In the side cover of a stone-carving machine, a window looks onto a sunken backing sheet, and a visible step is wanted between the two, to mask the joint and set off the field in colour. From the cover's lower middle, the window's edge comes down at 832 mm to each side, turns at 202 mm up through a 150 mm radius, slants to 774 mm and runs level at 144 mm up; the top is open, under a ledge at 447 mm. A strip along that edge ends 23 mm deep, the backing sheet's face lies at 26.5 mm, and the nearest spacers, 14 mm in diameter, stand at 855 mm to each side. It carries nothing but splash, and 120 are made a year.

With no load to carry, colour and a clean edge decide. Cast acrylic is coloured right through, does not rust, and leaves the laser with a finished edge, so it needs no coating. It is bonded to the steel backing sheet in an elastic bed 1 mm thick, since acrylic grows about six times as much as steel with heat.

There are 3.5 mm between the strip and the sheet. A trim 3 mm thick would make 4 mm with its 1 mm bed, foul the strip by 0.5 mm and keep the sheet off its spacers. So the trim is 2 mm thick: trim and bed fill 3 mm, and the trim slips behind the strip with 0.5 mm to spare. The model shows the acrylic alone, without the bed.

The trim is a U that follows the window. It reaches 5 mm outward behind the strip, which hides the joint even when the cover sits slightly off, and 36 mm inward as the visible border. Its outer edge stays 11 mm from the spacers. The radii at the upper bends follow the window's, at 155 mm outside and 114 inside, so the border keeps its width round the corner. In one piece it has no butt joints to show.

The model, in FreeCAD:

```python
"""Side trim. The step between the reveal and the sunken pane."""

import math
import FreeCAD as App
import Part
from FreeCAD import Vector

SHEET_R = 2
TRIM_T = 2  # with its 1 mm adhesive bed, which is left undrawn, it fits the 3.5 mm behind the reveal
PANEL_H = 446
WINDOW_HALF, WINDOW_SILL, WINDOW_KNEE, WINDOW_R, SIDE_TRIM_W, TRIM_TUCK = 832, 144, 58, 150, 36, 5


def turn_at(path, k):
    """The angle by which the path turns at its corner k, positive to the left."""
    (ax, ay), (bx, by), (cx, cy) = (corner[:2] for corner in path[k - 1:k + 2])
    return math.remainder(math.atan2(cy - by, cx - bx) - math.atan2(by - ay, bx - ax), math.tau)


def shifted(path, left):
    """The open path that runs parallel to this one, so far to its left."""
    beside = []
    for k, corner in enumerate(path):
        a, b = (path[k - 1], corner) if k else path[:2]
        turn = turn_at(path, k) if 0 < k < len(path) - 1 else 0
        way, reach = math.atan2(b[1] - a[1], b[0] - a[0]) + turn / 2, left / math.cos(turn / 2)
        radius = [max(r - left * math.copysign(1, turn), 1) for r in corner[2:]]
        beside.append((corner[0] - reach * math.sin(way), corner[1] + reach * math.cos(way), *radius))
    return beside


def outline(points):
    """The face inside these corners."""
    edges = []
    last = Vector(*points[-1][:2], 0)
    for k, (x, y, *radius) in enumerate(points):
        corner = Vector(x, y, 0)
        if radius:
            half = abs(turn_at(points, k)) / 2
            back = (last - corner).normalize()
            ahead = (Vector(*points[k + 1][:2], 0) - corner).normalize()
            start = corner + back * (radius[0] * math.tan(half))
            end = corner + ahead * (radius[0] * math.tan(half))
            middle = corner + (back + ahead).normalize() * (radius[0] * (1 / math.cos(half) - 1))
            edges.append(Part.LineSegment(last, start).toShape())
            edges.append(Part.Arc(start, middle, end).toShape())
            last = end
        else:
            edges.append(Part.LineSegment(last, corner).toShape())
            last = corner
    return Part.Face(Part.Wire(edges))


WINDOW_PATH = [(WINDOW_HALF, PANEL_H), (WINDOW_HALF, WINDOW_SILL + WINDOW_KNEE, WINDOW_R), (WINDOW_HALF - WINDOW_KNEE, WINDOW_SILL, SHEET_R),
               (WINDOW_KNEE - WINDOW_HALF, WINDOW_SILL, SHEET_R), (-WINDOW_HALF, WINDOW_SILL + WINDOW_KNEE, WINDOW_R), (-WINDOW_HALF, PANEL_H)]

trim = outline(shifted(WINDOW_PATH, TRIM_TUCK) + shifted(WINDOW_PATH, -SIDE_TRIM_W)[::-1]).extrude(Vector(0, 0, TRIM_T))

result = trim
Part.show(result)
```
